- Job: a round shield under a mower's cutting disc. It turns freely, slides over grass and keeps bumps off the blade screws.
- Datum: the spindle's axis, and the plate's upper face as 0.
- Above it: a ball bearing, 28 mm outside, in a plastic hub that backs the plate out to 28.4 mm radius. Four 2.9 mm screws from below at 27 mm radius. The plate must keep the bearing in.
- In the middle: a 15 mm washer and a screw head turn with the spindle and need room.
- Blade screws: three at 84 mm radius, heads 11 mm across and 4.1 mm above the plate. Owners change screws and blades with the plate in place.
- The cutting disc above has a radius of 98 mm; the blades cut outside it.
- Load: at worst the whole mower, 95 N, at the plate's edge.
- Wet grass and grit; 40,000 a year.

A flat disc with round holes is one stroke of a compound die, and aluminium 5052 resists wet grass without paint. Tumbling takes the burrs off.

- The radius is 95 mm. That shields the screws and leaves the blades' tips free.
- The middle hole is 25 mm: it holds the bearing's outer ring by 1.5 mm all round and clears the washer by 5 mm.
- Three 12 mm holes let a blade screw drop out, head and all. The blade then slides out sideways above the plate.
- Thickness is 2 mm. With 95 N at the edge, the moment where the hub's backing ends is about 95 × 95 / (π × 28.4) = 101 N·mm per mm, or 101 × 6 / 2² = 152 MPa. The H32 temper yields at about 190, so the margin is slim.

Whether the plate keeps its shape and stays clear of the screw heads under that load is to be tested.

The model, in CadQuery:

```python
"""Skid plate. Here z = 0 is its lower face; the upper face, the brief's datum, lies at z = 2."""

import math
import cadquery as cq

CLEAR = {2.2: 2.7, 2.9: 3.3, 3.5: 3.9, 4.2: 4.6, 3: 3.4, 4: 4.5, 5: 5.5}
BLADES = 3
BLADE_PIVOT_R = 84
SKID_R = 95
SKID_T = 2
SKID_SCREW_R = 27
SKID_BEARING = (12, 28, 8)


def polar(r, degrees):
    return r * math.cos(math.radians(degrees)), r * math.sin(math.radians(degrees))


SKID_SCREWS = [polar(SKID_SCREW_R, a) for a in (45, 135, 225, 315)]
BLADE_ANGLES = [360 * k / BLADES for k in range(BLADES)]
SKID_HOLES = [(SKID_BEARING[1] - 3, (0, 0)), *((CLEAR[2.9], at) for at in SKID_SCREWS), *((12, polar(BLADE_PIVOT_R, a)) for a in BLADE_ANGLES)]

plate = cq.Workplane("XY").circle(SKID_R)
for d, at in SKID_HOLES:
    plate = plate.moveTo(*at).circle(d / 2)

result = plate.extrude(SKID_T)
```
